- Trim panel on a robotic mower's hood. It carries the emergency stop and the rain sensor. Sun and rain; 8,000 a year.
- Datum: ground under mid-axle; y aft, z up; mm.
- Hood skin, centre line: z 206 at y −240, 232 at −122, 241 at 0. Screw seats for 2.9 mm screws: (±26, −215, 209), (±48, −24, 232).
- Stop button: Ø48, at y −65, top at z 252, travel 4. It is a hollow cap with a skirt down to z 244.5; inside the skirt, from radius 19 to 22, its underside is at z 250. It takes 150 N. Its Ø10 tapered stem ends at z 218, where a Ø12 washer, screwed on from below, stops it against the panel; an Ø18 spring stands at z 234.5. The hood has an Ø55 hole here.
- Switch 13.3 × 5.3 at y −79, base at z 236.5, plug from below.
- Rain insert 17 × 11 × 4 at y −156.5, top at z 231.5, over an Ø28 hole in the hood.
- A lid continues the panel behind a seam at y −11.5, z 244, leaning 17°. Its Ø5.3 hinge pins, at y −30, z 238.3 and from x ±60 to ±66, lie in open hood troughs and need holding down.

The button decides most of this part. Its stem runs in a guide 24.5 mm long with 0.15 mm of play a side, so pressing the edge tilts it by only 0.3 / 24.5, or 0.7°. A collar inside the button's skirt stops it after 4 mm. The collar's top is 1.5 mm wide, and 150 N on its 192 mm² is 0.8 MPa.

The panel is moulded in ASA for its weathering. It stands 6.5 mm above the hood's skin with a 2.5 mm wall and a bevelled edge. A field 2.3 mm deep runs down its middle.

Button well, switch pocket and rain pocket are all formed along the mould's opening direction. The screws come from below into four blind bosses, so none shows. Two further bosses reach down over the lid's pins and keep them in their troughs through rubber pads.

The model, in build123d:

```python
"""Top panel."""

import math
from functools import cache
from itertools import accumulate
from build123d import *

SIDES = (1, -1)
UP = (0, 0, 1)
UPRIGHT = (Align.CENTER, Align.CENTER, Align.MIN)
DRAFT = 1
CROWN = [(-370, 60, 38, 0), (-366.5, 100, 38, 0), (-362, 128, 38, -2), (-356, 148, 34, -8), (-347, 162, 27, -11), (-328, 175, 16, -13), (-295, 187.5, 5, -11),
         (-240, 206, 0, -8), (-189, 219.5, 0, -7), (-122, 232, 0, -5), (-52, 239.5, 0, -4), (0, 241, 0, -3), (28, 238.5, 0, -3), (55, 229.5, -1, -2), (81, 213, -1, -1),
         (99.5, 192, -1, 0), (111, 168, 0, 0), (116.5, 146, 0, 0), (118.5, 120, 0, 0), (120.5, 60, 0, 0)]
CROWN_SPAN = 150
SMALL_PILOT = 2.3
SMALL_BOSS = 6.4
PANEL_PLAN = [(44, -250), (57.5, -175), (66.5, -115), (72.5, -58), (75, -12), (76.5, 50), (76.5, 110)]
FIELD_PLAN = [(26, -168), (35, -110), (41, -58), (44, -12), (45.5, 45), (45, 93)]
PANEL_H, PANEL_BEVEL, PANEL_WALL, PANEL_R = 6.5, 4, 2.5, 13
FIELD_DEPTH, FIELD_R = 2.3, 6
PANEL_SCREWS = [(26, -215, 209), (48, -24, 232)]  # x, y and the foot of the panel's boss
SEAM_AT, SEAM_LEAN, SEAM_GAP = (-11.5, 244), 17, 0.9
HINGE_AT = (-30, 238.3)
HINGE_X = 57
HOOK_T = 6
HINGE_PIN = (5.4, 7)
HINGE_PAD, PAD_SQUEEZE = (6, 2), 0.5  # a rubber pad drags on each pin, and holds the lid open
BUTTON_Y, BUTTON_D, BUTTON_TOP, BUTTON_H, BUTTON_TRAVEL = -65, 48, 252, 7.5, 4
BUTTON_CAP, BUTTON_STEM, BUTTON_WELL = (3.5, 2), (10, 218), 234.5  # the cap's thickness in the middle and at the rim, the stem's diameter and end, the spring's seat
BUTTON_GUIDE, BUTTON_PLAY, STEM_DRAFT = 24.5, 0.15, 0.55  # the guide's length, its play a side, and the taper that it shares with the stem
SWITCH = dict(y=BUTTON_Y - 14, z=236.5, case=(13.3, 5.3, 7.3), plunger=(2.4, 3.7), stroke=3.5, pitch=5)  # its contact opens after 1 mm, and the button meets its collar before the stroke ends
STOP_PLUG = (9, 4, 9)  # on the switch's pins
RAIN_AT = (-156.5, 231.5)
RAIN_SIZE = (17, 11, 4)


def polar(r, angle):
    return r * math.cos(math.radians(angle)), r * math.sin(math.radians(angle))


def tan(angle):
    return math.tan(math.radians(angle))


def both(shape):
    """A shape on the left, and its mirror image on the right."""
    return [shape, shape.mirror(Plane.YZ)]


def peg(at, way, d, length, draft=0):
    """A round boss or core pin, d across where it starts; it narrows by its draft, or widens if that is negative."""
    plane = Plane(origin=at, z_dir=way)
    return Solid.make_cone(d / 2, d / 2 - length * tan(draft), length, plane) if draft else Solid.make_cylinder(d / 2, length, plane)


def lathe(points):
    """The (radius, z) polygon, turned about z."""
    return Solid.revolve(Face(Wire.make_polygon([(r, 0, z) for r, z in points])), 360, Axis.Z)


def rounded(points, radius, by=0):
    """The polygon with round corners, set in by so much."""
    wire = Wire.make_polygon([(x, y, 0) for x, y in points])
    if Face(wire).normal_at().Z < 0:
        wire = Wire.make_polygon([(x, y, 0) for x, y in points[::-1]])
    face = Face(wire.offset_2d(-by, kind=Kind.INTERSECTION) if by else wire)
    return face.fillet_2d(max(radius - by, 0.6), face.vertices())


def rounded_box(x0, x1, y0, y1, radius, by=0):
    return rounded([(x0, y0), (x1, y0), (x1, y1), (x0, y1)], radius, by)


def tapered(face, z0, z1, draft=DRAFT):
    """The plan at the height z0, drawn up or down to z1 as it narrows by its draft."""
    way = Vector(0, 0, z1 - z0)
    face = face.moved(Pos(0, 0, z0))
    return Solid.extrude_taper(face if face.normal_at().dot(way) > 0 else -face, way, draft)


def closed(curve, *corners):
    """The curve, closed by straight lines through the corners."""
    path = [curve @ 1, *corners, curve @ 0]
    return Wire([curve, *(Edge.make_line(a, b) for a, b in zip(path, path[1:]))])


def steps(points):
    return [0, *accumulate(math.dist(a, b) for a, b in zip(points, points[1:]))]


def inset(points, by, parameters=None):
    """The points of a plane curve, moved to its left."""
    parameters = parameters or steps(points)
    curve = Edge.make_spline([Vector(*p) for p in points], parameters=parameters).geom_adaptor()
    ways = [Vector(curve.DN(t, 1)).normalized() for t in parameters]
    return [(u - by * way.Y, v + by * way.X) for (u, v), way in zip(points, ways)]


@cache
def crown(w):
    """All that lies w or more under the hood's top skin."""
    parameters, sections = steps([row[:2] for row in CROWN]), []
    for x in (-205, 0, 205):
        k = (x / CROWN_SPAN) ** 2
        points = inset([(y + k * dy, z + k * dz) for y, z, dy, dz in CROWN], -w, parameters)
        line = Edge.make_spline([Vector(x, y, z) for y, z in points], parameters=parameters)
        sections.append(closed(line, Vector(x, points[-1][0], 20 + w), Vector(x, points[0][0], 20 + w)))
    return Solid.make_loft(sections)


def on_crown(point, way, w=0):
    """Where a line through the point meets the skin that lies w under the hood's top; way points outward."""
    skin = max(crown(w).faces(), key=lambda face: face.center().Z)
    return max((hit for hit, _ in skin.find_intersection_points(Axis(point, way))), key=lambda hit: hit.dot(Vector(way)))


def top_z(x, y, w=0):
    return on_crown((x, y, 0), (0, 0, 1), w).Z


def shield(rows, by, radius):
    """An outline between (half width, v) rows and their mirror image, with round corners, set in by so much."""
    rows = [(u - by, v + by * ((k == 0) - (k == len(rows) - 1))) for k, (u, v) in enumerate(rows)]
    with BuildSketch() as outline:
        with BuildLine():
            for side in SIDES:
                Spline(*[(side * u, v) for u, v in rows])
            for u, v in (rows[0], rows[-1]):
                Line((u, v), (-u, v))
        make_face()
        fillet(outline.vertices(), max(radius - by, 1.5))
    return outline.face().outer_wire()


def draped(rows, radius, plane, levels, reach):
    """A plug along the plane's normal, whose side runs through the outline laid on the crown at each (inset, depth) level."""
    sections = []
    for by, w in ((levels[0][0] - 1, None), *levels, (levels[-1][0] + 1, None)):
        edges = []
        for edge in shield(rows, by, radius).order_edges():
            spots = [edge @ (k / 16) for k in range(17)] if edge.length > 30 else [edge @ (k / 4) for k in range(5)]
            points = [plane.from_local_coords((p.X, p.Y, reach[bool(sections)])) for p in spots]
            edges.append(Edge.make_spline(points if w is None else [on_crown(p, plane.z_dir, w) for p in points], parameters=list(range(len(points)))))
        sections.append(Wire(edges))
    return Solid.make_loft(sections, ruled=True)


def panel_form(w):
    """Top panel and lid as one solid, w under their skin."""
    body = draped(PANEL_PLAN, PANEL_R, Plane.XY, [(1.15 * w - 0.5, 1), (1.15 * w + PANEL_BEVEL + 0.5, -PANEL_H - 1)], (140, 270)) & crown(w - PANEL_H)
    rows = [(u + w, v + w * ((k == len(FIELD_PLAN) - 1) - (k == 0))) for k, (u, v) in enumerate(FIELD_PLAN)]
    field = Solid.make_loft([shield(rows, by, FIELD_R + w + 4).moved(Pos(0, 0, z)) for by, z in ((3, 170), (-1, 270))], ruled=True)
    return body.cut(field.cut(crown(w - PANEL_H + FIELD_DEPTH)))


def hanging(x, y, z, d):
    """A boss of the panel that reaches down to z; its top is trimmed off later, inside the panel's skin."""
    return peg((x, y, z), UP, d, 90, -0.55)


def seam(gap):
    """The plane of the seam between panel and lid, moved aft by so much. Its normal points aft."""
    return Plane(origin=(0, *SEAM_AT), x_dir=(1, 0, 0), z_dir=(0, *polar(1, SEAM_LEAN))).offset(gap)


@cache
def panel_shell():
    return panel_form(0).cut(panel_form(PANEL_WALL)).cut(crown(-0.1))


def stem_r(z):
    """The radius of the button's stem at that height, while the button is up."""
    return BUTTON_STEM[0] / 2 - (BUTTON_TOP - BUTTON_CAP[0] - z) * tan(STEM_DRAFT)


def pad_at():
    """The middle of the left hinge pad's upper face."""
    return HINGE_X + HOOK_T / 2 + 0.8 + HINGE_PAD[0] / 2, HINGE_AT[0], HINGE_AT[1] + HINGE_PIN[0] / 2 + HINGE_PAD[1] - PAD_SQUEEZE


rain_y, rain_z = RAIN_AT
wide, long, thick = RAIN_SIZE
r, stop, floor = BUTTON_D / 2, BUTTON_TOP - BUTTON_CAP[1] - BUTTON_TRAVEL, BUTTON_TOP - BUTTON_H - BUTTON_TRAVEL - 0.6
guide_end, guide_top = BUTTON_STEM[1], BUTTON_STEM[1] + BUTTON_GUIDE
narrow, mouth = (stem_r(z) + BUTTON_PLAY for z in (guide_end, guide_top))
switch_y, switch_z, (switch_w, switch_t, _) = SWITCH["y"], SWITCH["z"], SWITCH["case"]
under = [copy for x, y, z in PANEL_SCREWS for copy in both(hanging(x, y, z, SMALL_BOSS))]
under += both(hanging(*pad_at(), HINGE_PAD[0] + 0.4))  # keepers over the lid's pins
under += [peg((0, BUTTON_Y, floor - 2.2), UP, BUTTON_D + 5.4, 12, -1), tapered(rounded_box(-wide / 2 - 2.5, wide / 2 + 2.5, rain_y - long / 2 - 2.5, rain_y + long / 2 + 2.5, 3), 240, rain_z - thick - 2)]
with BuildPart() as panel:
    add(panel_shell())
    split(bisect_by=seam(-SEAM_GAP / 2), keep=Keep.BOTTOM)
    add([feature & crown(FIELD_DEPTH + 1 - PANEL_H) for feature in under[-2:]])
    add([feature & crown(1.2 - PANEL_H) for feature in under[:-2]])
    with Locations((0, BUTTON_Y)):
        add(lathe([(0, 230), (r - 4, 230), (r - 4, floor), (r + 0.6, floor), (r + 0.8, 255), (0, 255)]), mode=Mode.SUBTRACT)
        # the button's well: a collar that runs inside its skirt and stops it, the spring's seat and the stem's guide
        add(lathe([(narrow, guide_end), (narrow + 2.2, guide_end), (mouth + 2.3, BUTTON_WELL - 2.4), (r - 2.5, BUTTON_WELL - 2.4), (r - 2.3, floor - 1), (r - 2.5, stop - 0.4), (r - 2.9, stop), (r - 4.4, stop),
                   (r - 4.7, BUTTON_WELL), (mouth + 2.3, BUTTON_WELL), (mouth + 2.1, guide_top), (mouth, guide_top)]))
    # the switch stands in a pocket, and its plug comes up through the floor
    add(tapered(rounded_box(-switch_w / 2 - 1.6, switch_w / 2 + 1.6, switch_y - switch_t / 2 - 1.6, switch_y + switch_t / 2 + 1.6, 1), BUTTON_WELL - 1, switch_z + 3))
    with Locations((0, switch_y, switch_z)):
        Box(switch_w + 0.2, switch_t + 0.2, 4, align=UPRIGHT, mode=Mode.SUBTRACT)
    add(tapered(rounded_box(-STOP_PLUG[0] / 2 - 0.4, STOP_PLUG[0] / 2 + 0.4, switch_y - STOP_PLUG[1] / 2 - 0.4, switch_y + STOP_PLUG[1] / 2 + 0.4, 0.6), switch_z, BUTTON_WELL - 3), mode=Mode.SUBTRACT)
    with BuildSketch(Plane.XY.offset(rain_z - thick)):
        with Locations((0, rain_y)):
            RectangleRounded(wide, long, 1.5)
    extrude(amount=10, mode=Mode.SUBTRACT)
    with Locations((0, rain_y, rain_z - thick)):
        Box(wide - 4, long - 2.4, 6, mode=Mode.SUBTRACT)
    add([copy for x, y, z in PANEL_SCREWS for copy in both(peg((x, y, z), UP, SMALL_PILOT, top_z(x, y, PANEL_WALL - PANEL_H) - z, 0.5))], mode=Mode.SUBTRACT)

result = panel.part
```
